- Three of these and a narrower one hang side by side across the front of a mower deck. They let grass in and stop stones coming out.
- Datum: the line of M6 bolts in the deck's front lip. Each flap has two, 96 mm apart; pairs repeat every 154 mm.
- The lip's inner bend begins 13 mm above the line. A steel strip, 20 mm high and centred on the line, clamps the flaps from behind.
- The knives turn 57 mm below the line at 73 m/s. Their circle begins 102 mm behind the flap.
- At the lowest cut the line is 107 mm above the ground.
- It must fold back over tufts and kerbs without reaching the knives.
- Sun, wet and stones. 900 a year.

The flap has to give way to grass and swallow a stone's energy, so it is 5 mm natural rubber sheet, stamped out with a steel-rule die. The die is cheap and cuts holes and outline in one stroke. Sun and ozone crack plain natural rubber, so the sheet must be a black grade with antiozonant.

Its length is caught between two limits. It hangs 101 mm below the bolts, 44 mm lower than the knives and 6 mm clear of the ground at the lowest cut. Folded straight back under the clamp strip, the free part is 91 mm long, so it still falls short of the knives' circle at 102.

The width is 150 mm, which leaves 4 mm between neighbours so that each can move alone. The top edge stands 12 mm above the bolts, just below the bend. The two holes are 6.6 mm, and the corners are rounded to 3 mm so tears don't start there.

The model, in FreeCAD:

```python
"""Flap. The bolt line lies at z = 187; z = 0 is the ground when the mower cuts at 130 mm."""

import FreeCAD as App
import Part
from FreeCAD import Vector

SIDES = (-1, 1)  # right, left
CLEAR = {3: 3.4, 4: 4.5, 5: 5.5, 6: 6.6, 8: 9, 10: 11, 12: 13.5}  # clearance holes
FLAP_T = 5
FLAP_TOP = 199
FLAP_BOTTOM = 86
FLAP_W = 150
FLAP_BOLT_Z = 187
FLAP_BOLT_IN = 27

width = FLAP_W
top = FLAP_TOP
bottom = FLAP_BOTTOM
thickness = FLAP_T
bolts = [s * (FLAP_W / 2 - FLAP_BOLT_IN) for s in SIDES]
bolt_z = FLAP_BOLT_Z

p = Part.makeBox(width, thickness, top - bottom, Vector(-width / 2, -thickness / 2, bottom))
corners = [e for e in p.Edges if abs(e.Length - thickness) < 1e-6]
p = p.makeFillet(3, corners)

for x in bolts:
    p = p.cut(Part.makeCylinder(CLEAR[6] / 2, 30, Vector(x, -15, bolt_z), Vector(0, 1, 0)))

result = p
Part.show(result)
```
